An open HTD 5M timing belt, 15 mm wide, lies teeth down along a printer's track, and this piece holds one end of it against a pull of 600 N. It sits on a cross profile 80 mm wide, whose two 8 mm T-slots run across the belt, 20 mm either side of the profile's middle; a clamp, 48 mm across the belt and 60 along it, presses the belt down from above with four M4 screws, 32 mm apart across and 40 along, centred on the same point. Between its ends the belt passes over other cross profiles at the same level, and its 2 mm teeth must clear them by at least 3 mm. Two go in each machine, 600 a year.

The pull has to go into the teeth, since friction on a belt's smooth back can creep. Eleven grooves at 5 mm pitch share it, 600 / 11 = 55 N each. They are 3.2 mm wide and 2.2 mm deep. Each is 20 mm long with round ends, which leaves 16.8 mm straight for the 15 mm belt.

The plate is 6061, 110 x 60 x 6 mm. At that thickness the teeth of a straight belt would pass 4 mm above the other profiles, and 3.8 mm of metal stays under the grooves. But the belt weighs 0.62 N/m and hangs free over up to 5.5 m, so even at 600 N it sags 0.62 x 5.5² / (8 x 600) = 0.0039 m, or 3.9 mm. That leaves 0.1 mm where 3 mm is needed, and at half the tension the belt would lie on the bare profiles. The clearance therefore depends on a plastic strip under the belt on each of the other profiles, which is asked of the cross profiles' designer: 3 mm thick, 20 mm wide and 80 mm long, stuck down over the profile's full width. The model doesn't have these strips yet, and they must be added before the track is made: without them the 3 mm is missed. However slack the belt, they will hold its teeth 3 mm up, and this plate carries a straight belt's teeth 4 - 3 = 1 mm above them. Two M6 holes lie 42 mm out, clear of the clamp, one over each T-slot. The clamp's M4 threads go right through and also lie over the slots, so the screw tips have room.

The outline is cut by laser. The grooves and holes are then milled, because the tooth pitch has to be true.

CAD program (build123d, mm):

```python
"""Belt anchor."""

from collections import namedtuple
from build123d import *

UP = (0, 0, 1)
RIGHT = (1, 0, 0)
BACK = (0, 1, 0)
BOTH = (-1, 1)
CUT = Mode.SUBTRACT
Screws = namedtuple("Screws", "standard d length places")


def spots(points, way=UP, along=None):
    """A place at each point, with its z axis along way."""
    return [Plane(p, x_dir=along or (BACK if abs(Vector(way).X) > 0.9 else RIGHT), z_dir=way).location for p in points]


def square(side, other=None):
    return [(a * side / 2, b * (other or side) / 2) for a in BOTH for b in BOTH]


CAP = "ISO4762"
SUNK = "ISO10642"
CLEARANCE = {3: 3.4, 4: 4.5, 5: 5.5, 6: 6.6, 8: 9}
MODULE = 40
BELT_W = 15
BELT_PITCH = 5
GROOVE_W = 3.2
GROOVE_DEPTH = 2.2
ANCHOR_T = 6
ANCHOR_CLAMP_T = 13
ANCHOR_L = 60
ANCHOR_TEETH = 11
ANCHOR_TOP = ANCHOR_T + ANCHOR_CLAMP_T
ANCHOR_SCREWS = Screws(CAP, 6, 16, spots([(s * 42, -s * MODULE / 2, ANCHOR_T) for s in BOTH]))
ANCHOR_CLAMP_SCREWS = Screws(SUNK, 4, 20, spots([(x, y, ANCHOR_TOP) for x, y in square(32, MODULE)]))


def rounds(d, z0, z1, places=(Pos(),), mode=Mode.ADD):
    """A boss, or with CUT a hole, from z0 to z1 along each place's axis."""
    with Locations(*[p * Pos(0, 0, (z0 + z1) / 2) for p in places]):
        Cylinder(d / 2, z1 - z0, mode=mode)


def pad(sketch, z0, z1, plane=Plane.XY, mode=Mode.ADD):
    extrude(plane.offset(z0) * sketch, amount=z1 - z0, dir=plane.z_dir, mode=mode)


def outline(points, radius=0):
    turn = sum(a[0] * b[1] - a[1] * b[0] for a, b in zip(points, points[1:] + points[:1]))
    with BuildSketch() as s:
        Polygon(*(points if turn > 0 else points[::-1]), align=None)
        if radius:
            fillet(s.vertices(), radius)
    return s.sketch


def oblong(u0, u1, v0, v1, radius=0):
    return outline([(u0, v0), (u1, v0), (u1, v1), (u0, v1)], radius)


def clearance_holes(*sets):
    for s in sets:
        rounds(CLEARANCE[s.d], -s.length, 0, s.places, CUT)
        if s.standard == SUNK:
            with Locations(*s.places):
                Cone(s.d / 2, 1.12 * s.d, 0.62 * s.d, align=(Align.CENTER, Align.CENTER, Align.MAX), mode=CUT)


def tapped_through(*sets, more=8):
    for s in sets:
        rounds(s.d, -s.length - more, 0, s.places, CUT)


with BuildPart() as p:
    pad(oblong(-55, 55, -ANCHOR_L / 2, ANCHOR_L / 2, 6), 0, ANCHOR_T)
    with BuildSketch(Plane.XY.offset(ANCHOR_T)):  # grooves for the HTD 5M teeth
        with GridLocations(0, BELT_PITCH, 1, ANCHOR_TEETH):
            SlotOverall(BELT_W + 5, GROOVE_W)
    extrude(amount=-GROOVE_DEPTH, mode=CUT)
    clearance_holes(ANCHOR_SCREWS)
    tapped_through(ANCHOR_CLAMP_SCREWS)

result = p.part
```
